Design the roof of an auger carriage, through which a feed screw drives the carriage up and down. The auger's axis is the datum. Four posts stand below at x ±58, y ±55, tapped M10 in their tops. The 25 mm feed screw runs upright at x −110, y 36; its nut hangs under the roof by a 62 mm flange, 10 mm thick, with six M6 screws on a 51 mm circle. The auger's motor ends just below, and its two hose couplings, 43 mm across the pair, must pass up through the roof. The mast's rails lie at y = 91, and stop screws at x −123 and −11 stand 10 mm out of them to catch the roof at the top of its travel. Feed force peaks at 12.5 kN either way. Outdoors; 12 a year.

The roof must reach sideways from the posts to the feed screw, so it is an L-shaped plate: 150 mm wide over the posts, with an arm out to x −143. The rear edge runs to y 85. That overlaps the stop screws' heads by nearly 4 mm and still clears the rails by 6.

I use 31.75 mm S355, plasma-cut. Where the arm leaves the main plate it is 82 mm wide and sees 12,500 × 35 / 13,800 = 32 MPa, so it stays stiff under the nut. The inner corner is rounded to 10 mm.

The nut's six holes are tapped M6 in the plate itself, so no nuts are needed above. A 28 mm hole clears the feed screw, and a 48 mm hole lets the roof drop over the motor's couplings. Four 11 mm holes take the post bolts.

The model, in build123d:

```python
"""Carriage top."""

import math
from build123d import *

T32 = 31.75
CLEAR = {3: 3.4, 4: 4.5, 5: 5.5, 6: 6.6, 8: 9, 10: 11, 12: 13.5, 16: 17.5, 20: 22}
GIB_FACE = 245
DRIVE_X, DRIVE_Y = -188, 160
CAGE = 150
CAGE_POSTS = (116, 110)
LEAD_X = -298
LEAD_Y = 196
LEAD_WAY = 28
LEAD_NUT_PCD = 51
CUT = Mode.SUBTRACT


def grid(width, depth, x=0, y=0):
    """The four corners of a bolt pattern."""
    return [(x + i * width / 2, y + j * depth / 2) for i in (-1, 1) for j in (-1, 1)]


def ring(pcd, count, start=0, x=0, y=0):
    """Points on a bolt circle."""
    turns = [math.radians(start + k * 360 / count) for k in range(count)]
    return [(x + pcd / 2 * math.cos(t), y + pcd / 2 * math.sin(t)) for t in turns]


def outline(*corners, finish=fillet):
    """A closed outline; a third number rounds that corner."""
    with BuildSketch(mode=Mode.PRIVATE) as shape:
        Polygon(*[c[:2] for c in corners], align=None)
        for corner in corners:
            if len(corner) > 2:
                finish(shape.vertices().sort_by_distance((*corner[:2], 0))[0], corner[2])
    return shape.sketch


def holes(d, *points):
    with Locations(*points):
        Circle(d / 2, mode=CUT)


x, y, back = LEAD_X - DRIVE_X, LEAD_Y - DRIVE_Y, GIB_FACE - DRIVE_Y
with BuildPart() as top:
    with BuildSketch():
        add(outline((-CAGE / 2, -CAGE / 2, 6), (CAGE / 2, -CAGE / 2, 6), (CAGE / 2, back, 6), (x - 33, back, 6), (x - 33, y - 33, 20), (-CAGE / 2, y - 33, 10)))
        holes(LEAD_WAY, (x, y))
        holes(48, (0, 0))  # the motor's couplings
        holes(CLEAR[10], *grid(*CAGE_POSTS))
        holes(6, *ring(LEAD_NUT_PCD, 6, 0, x, y))
    extrude(amount=T32)

result = top.part
```
